Four leads in a drone's nose have to pass a motor whose outer can turns at 9,600 rpm, and must never touch it. The can is 62 mm across, with its upright axis 41 mm from the inner face of a flat side plate, so only 10 mm is left between them. The leads are two of 6 mm, one of 2.5 mm and one of 2 mm, and they run level along the plate, between 39 and 56 mm below the spine's axis. Measured from the motor's axis, the plate is cut away from 24 mm ahead to 12 mm behind, both above 36 mm and below 60 mm under the spine's axis; it is solid from 12 to 36 mm behind, but for two screws 26 mm behind, 29 and 88 mm under the spine's axis, whose heads stand on the inner face with washers of 8 mm. Make 120 a year, for a place with cooling air and vibration.

With 10 mm between can and plate, a closed tube would waste a wall. I make an open channel and let the side plate be its fourth side. The channel is 6.4 mm deep and 16.5 mm high: the two power leads and the signal lead stack to 14.5 mm, and the thinnest lies beside the signal lead. With a floor of 1.6 mm the duct stands 8 mm off the plate, which leaves 2 mm to the turning can.

It is 59 mm long, so it guards the leads on both sides of the closest point. The duct's own two screws sit in tabs 18 mm behind the motor's axis, where the plate is solid above and below the channel; the upper tab clears the washer of the plate's upper screw by 1 mm. The front end is therefore held only from behind, and its stiffness in vibration needs a test.

ASA, printed with the open side up, needs no supports and no tool. The screws tap their own thread in 2.2 mm holes.

The part in CadQuery (millimetres):

```python
"""Cable duct. Keeps the leads off the motor's turning can; the side plate closes it.

x runs back from the rotor's mast, so the motor's axis is at x = -76; y runs up from the spine's axis; the plate's inner face is z = 0, and the can is on the -z side.
"""

import cadquery as cq

DUCT_Y, DUCT_Z, DUCT_DEPTH, DUCT_WALL, DUCT_SCREWS = (-106, -47), (-56, -39.5), 6.4, 1.6, [(-58, -61), (-58, -34.5)]
PILOT = 2.2

(front, back), (low, high), depth = DUCT_Y, DUCT_Z, DUCT_DEPTH + DUCT_WALL
middle = ((front + back) / 2, (low + high) / 2, 0)

lugs = cq.Workplane("XY").pushPoints(DUCT_SCREWS).rect(7, 8).extrude(-depth).edges("|Z").fillet(1)
channel = cq.Workplane("XY", origin=middle).box(back - front, high - low, 2 * DUCT_DEPTH)
pilots = cq.Workplane("XY").pushPoints(DUCT_SCREWS).circle(PILOT / 2).extrude(-depth)

duct = (
    cq.Workplane("XY", origin=middle)
    .rect(back - front, high - low + 2 * DUCT_WALL)
    .extrude(-depth)
    .union(lugs)
    .cut(channel)
    .cut(pilots)
)

result = duct
```
